The gear turns a valve's spindle from a servo, 45 degrees each way, at equal speed. The servo's gear has 30 teeth of module 1.5 and 20 degrees pressure angle, each thinned by 0.25 mm for backlash, is 6 mm wide, and its axis is 45 mm away. Both gears start at z = 0. In the middle position it turns a tooth space toward us, and the spindle's flat lies at 90 degrees to the line of centres.

The spindle is 8 mm across, with a flat 3 mm from its axis, and ends at z = 13.4. The valve's neck ends 0.2 mm under the gear. Torque is 0.2 N m in use and 0.6 N m if the servo stalls. The gear must come off again for service. It works in damp air over plant juice, a few turns an hour, and its lowest teeth dip up to 2.5 mm into the juice when the stomach is full. Yearly need: one.

Equal speed at 45 mm centres means 30 teeth of module 1.5 here too. At stall the teeth carry 0.6 N m / 22.5 mm = 27 N. Over 6 mm of width that is about 8 MPa at the root, which sintered PA12 bears easily, so metal isn't needed. PA12 also takes up little water, so the teeth may dip into the juice. Printed flanks are a little rough, and I thin the teeth for 0.5 mm of backlash in the pair; a valve that only has to reach three positions can live with that.

A tooth points along the line of centres when the flat is at 90 degrees to it, so the pair meshes in the middle position.

The rim keeps its full width, while the web is 3 mm thick. The hub, 14 mm across, follows the spindle to its end. Its D bore has 0.1 mm of room all round and a widened entry. A screw thread in nylon would soon strip, so a 4 mm cross hole, 9.4 mm up, takes a threaded metal insert for the set screw that bears on the flat.

The model, in FreeCAD:

```python
"""Valve gear."""

import math
import FreeCAD as App
import Part
from FreeCAD import Vector

INSERT_D = 4
SPINDLE_D = 8
SPINDLE_FLAT = 3
SPINDLE_END = 48
VALVE_PLATE = (13, 18)
GEAR_M, GEAR_TEETH, GEAR_W, GEAR_BACKLASH = 1.5, 30, 6, 0.5
HORN_Z = 16.6
GEAR_Z = VALVE_PLATE[1] + HORN_Z


def sin(angle):
    return math.sin(math.radians(angle))


def cos(angle):
    return math.cos(math.radians(angle))


def polar(r, angle):
    return Vector(r * cos(angle), r * sin(angle), 0)


GEAR_SET_SCREW = SPINDLE_END - 4


def gear_outline(turn):
    """Involute teeth with a pressure angle of 20 degrees; with turn 0, a tooth lies on x."""
    pitch = GEAR_M * GEAR_TEETH / 2
    base, tip, root = pitch * cos(20), pitch + GEAR_M, pitch - 1.25 * GEAR_M

    def involute(r):
        angle = math.acos(base / r)
        return math.degrees(math.tan(angle) - angle)

    def flank(r):
        return 90 / GEAR_TEETH - math.degrees(GEAR_BACKLASH / 4 / pitch) + involute(pitch) - involute(max(r, base))

    edges = []
    for k in range(GEAR_TEETH):
        mid = turn + 360 * k / GEAR_TEETH
        root_1, base_1, pitch_1, tip_1 = [polar(r, mid - flank(r)) for r in (root, base, pitch, tip)]
        root_2, base_2, pitch_2, tip_2 = [polar(r, mid + flank(r)) for r in (root, base, pitch, tip)]
        next_root = polar(root, mid + 360 / GEAR_TEETH - flank(root))
        edges += [
            Part.LineSegment(root_1, base_1).toShape(),
            Part.Arc(base_1, pitch_1, tip_1).toShape(),
            Part.LineSegment(tip_1, tip_2).toShape(),
            Part.Arc(tip_2, pitch_2, base_2).toShape(),
            Part.LineSegment(base_2, root_2).toShape(),
            Part.LineSegment(root_2, next_root).toShape(),
        ]
    return Part.Face(Part.Wire(edges))


def d_bore(d, flat, length, round_length):
    """Bore with a flat on the +x side, fully round over round_length at the bottom."""
    bore = Part.makeCylinder(d / 2, length)
    return bore.cut(Part.makeBox(d, d, length, Vector(flat, -d / 2, round_length)))


GEAR_HUB_D = 14
GEAR_HUB_L = SPINDLE_END - GEAR_Z

teeth = gear_outline(180 / GEAR_TEETH)
bore = d_bore(SPINDLE_D + 0.2, SPINDLE_FLAT + 0.1, GEAR_HUB_L, 1)

gear = teeth.extrude(Vector(0, 0, GEAR_W))
gear = gear.cut(Part.makeCylinder(16, GEAR_W, Vector(0, 0, GEAR_W / 2)))
gear = gear.fuse(Part.makeCylinder(GEAR_HUB_D / 2, GEAR_HUB_L)).removeSplitter()
gear = gear.cut(bore)
gear = gear.cut(Part.makeCone(SPINDLE_D / 2 + 0.8, SPINDLE_D / 2 + 0.1, 0.7))
gear = gear.cut(Part.makeCylinder(INSERT_D / 2, GEAR_HUB_D, Vector(0, 0, GEAR_SET_SCREW - GEAR_Z), Vector(1, 0, 0)))

result = gear.removeSplitter()
Part.show(result)
```
